The last gear of a robot vacuum's wheel drive turns the wheel's steel axle at 75 rpm. With zero at the gear's inner end, the axle has a hexagon 8 mm across flats from 0.1 to 4.1 mm. The driving pinion has 12 teeth, module 0.6, 20 degrees, profile shift +0.3; it covers -0.4 to 4.1 mm at 17.1 mm centres, and the ratio is 3.75. Torque is 0.15 N m in normal use and 0.5 N m when the wheel jams. The case leaves a radius of 14.3 mm round the axle. There are two drives in a robot, hence 200,000 gears a year.

The ratio asks for 45 teeth, and the centres for a shift of -0.3. Their tips reach 13.9 mm, inside the case.

A jam puts 0.5 / 0.0135 = 37 N on the teeth. At a width of 4 mm, one tooth loaded at its tip sees about 64 MPa. Plain nylon that has taken up moisture would yield; with 30 % glass it stands near 100 MPa.

The hexagonal hole is 7.96 mm across flats, so the gear presses on with 0.04 mm of grip and the flats carry the torque without a key or screw. A chamfer on the outer side leads the axle in.

The hub has at least 2.2 mm of wall at the hexagon's corners. Between hub and rim a ring is cored out 2 mm deep, which leaves a 2 mm web and a rim of 1.6 mm. Such even sections help the moulded teeth stay round.

The part in build123d (millimetres):

```python
"""Axle gear."""

import math
from build123d import *

LEAN = 0.6  # draft where a call gives none, degrees; this gear's walls are all drawn straight


def polar(r, angle, about=(0, 0)):
    return about[0] + r * math.cos(math.radians(angle)), about[1] + r * math.sin(math.radians(angle))


LEAD = 0.4  # lead-in chamfer of bores and sockets
ARM_M = 0.6
ARM_GEAR = 45
AXLE_HEAD = 8


def disc(r, *centres):
    with BuildSketch() as sketch:
        with Locations(*(centres or [(0, 0)])):
            Circle(r)
    return sketch.sketch


def poly(*corners):
    """A polygon; a third number rounds that corner."""
    area = sum(a[0] * b[1] - b[0] * a[1] for a, b in zip(corners, corners[1:] + corners[:1]))
    with BuildSketch() as sketch:
        Polygon(*(c[:2] for c in (corners if area > 0 else corners[::-1])), align=None)
        for corner in corners:
            if len(corner) > 2:
                fillet(sketch.vertices().sort_by_distance((*corner[:2], 0))[0], corner[2])
    return sketch.sketch


def hexagon(across, at=(0, 0)):
    return poly(*(polar(across / math.sqrt(3), 60 * k, at) for k in range(6)))


def teeth(module, count, shift):
    """Involute spur teeth, 20 degrees, with backlash; a tooth stands on +x."""
    pitch, pressure = module * count / 2, math.radians(20)
    base, tip, root = pitch * math.cos(pressure), pitch + module * (1 + shift), pitch - module * (1.25 - shift)
    thick = module * (math.pi / 2 + 2 * shift * math.tan(pressure) - 0.08)

    def half(r):
        roll = math.acos(min(base / r, 1))
        return math.degrees(thick / (2 * pitch) + math.tan(pressure) - pressure - math.tan(roll) + roll)

    flank, edges = (root, (max(root, base) + tip) / 2, tip), []
    for k in range(count):
        middle = 360 * k / count
        up, down = [polar(r, middle - half(r)) for r in flank], [polar(r, middle + half(r)) for r in flank[::-1]]
        edges += [Edge.make_three_point_arc(*up), Edge.make_line(up[2], down[0]), Edge.make_three_point_arc(*down),
                  Edge.make_line(down[2], polar(root, middle + 360 / count - half(root)))]
    return Face(Wire(edges))


def prism(sketches, z0, z1, lean=LEAN, on=Plane.XY, r=0):
    """Extrusions that are drawn at z0 and lean inward toward z1, where r rounds their edges."""
    solids = []
    for face in (f for s in (sketches if isinstance(sketches, list) else [sketches]) for f in s.faces()):
        solid = Solid.extrude(Pos(0, 0, z0) * face, (0, 0, z1 - z0))
        if lean:
            walls = [f for f in solid.faces() if abs(f.normal_at().Z) < 0.01]
            solid = solid.draft(walls, Plane((0, 0, z0), z_dir=(0, 0, z1 - z0)), lean)
        if r:
            solid = solid.fillet(r, solid.faces().sort_by(Axis.Z)[-1 if z1 > z0 else 0].edges())
        solids.append(on.location * solid)
    return solids


def pad(sketches, z0, z1, lean=LEAN, on=Plane.XY, r=0):
    add(prism(sketches, z0, z1, lean, on, r))


def pocket(sketches, z0, z1, lean=LEAN, on=Plane.XY, r=0):
    add(prism(sketches, z0, z1, lean, on, r), mode=Mode.SUBTRACT)


def hole(sketches, z0, z1, on=Plane.XY):
    pocket(sketches, z0, z1, 0, on)


def lead_in(sketches, mouth, way, on=Plane.XY):
    """A chamfer at a hole's mouth; the sketch is LEAD larger than the hole."""
    pocket(sketches, mouth, mouth + way * (LEAD + 0.1), 45, on)


with BuildPart() as gear:
    pad(teeth(ARM_M, ARM_GEAR, -0.3), 0, 4, 0)
    hole(disc(11) - disc(6.8), 0, 2)
    hole(hexagon(AXLE_HEAD - 0.04), 0, 4)
    lead_in(hexagon(AXLE_HEAD + 2 * LEAD), 4, -1)

result = gear.part
```
